- Carries the belly of a 34.4 kg unmanned aircraft on its transport trolley. One bar sits under the rear of the body and one under the nose.
- Spans between two upright posts of 20 mm square steel tube. Measured from the bar's middle, the posts' inner faces are 136 mm to each side.
- A foam pad, 256 mm long and 20 mm wide with a flat underside, is glued along the top.
- The rear bar takes 89% of the weight, 300 N at rest. Allow 900 N over bumps, spread along the middle 165 mm of the pad, where the rounded belly rests.
- Used in vans and on wet fields.
- 120 a year.

The job is a short beam with a flat top as wide as the pad. I use the posts' own stock, 20 mm square steel tube with a 1.5 mm wall, sawn square to 272 mm so that it fits between the posts and can be welded to them.

At 900 N the bending moment is 900 × (272 / 4 − 165 / 8) = 42,600 N·mm. At mid-length, with the vent in the stretched lower wall, the section modulus is about 545 mm³, so the stress is 78 MPa against a yield of 235 MPa.

Welding closes both ends. Hot air trapped inside would blow through the last of the weld, so a 3 mm vent is drilled through one wall at mid-length. Fitted facing down, it also keeps rain out. Paint goes on after welding.

The part in CadQuery (millimetres):

```python
"""Cradle bar. Drawn from one end, with z along the bar; the vented side, -y, faces down when fitted."""

import cadquery as cq

TUBE = 20
TUBE_R = 2
TROLLEY_WALL = 1.5
VENT_D = 3
RAIL_Y = 146


def square_tube(length, size=TUBE, wall=TROLLEY_WALL, radius=TUBE_R, vented=False):
    bore = size - 2 * wall
    tube = (
        cq.Workplane("XY")
        .rect(size, size)
        .extrude(length)
        .edges("|Z")
        .fillet(radius)
        .cut(cq.Workplane("XY").rect(bore, bore).extrude(length).edges("|Z").fillet(radius - wall))
    )
    if vented:  # lets the air out while it is welded shut
        tube = tube.copyWorkplane(cq.Workplane("XZ", origin=(0, -size / 2, length / 2))).hole(VENT_D, 2 * wall)
    return tube


def make_cradle_bar():
    return square_tube(2 * RAIL_Y - TUBE, vented=True)


result = make_cradle_bar()
```
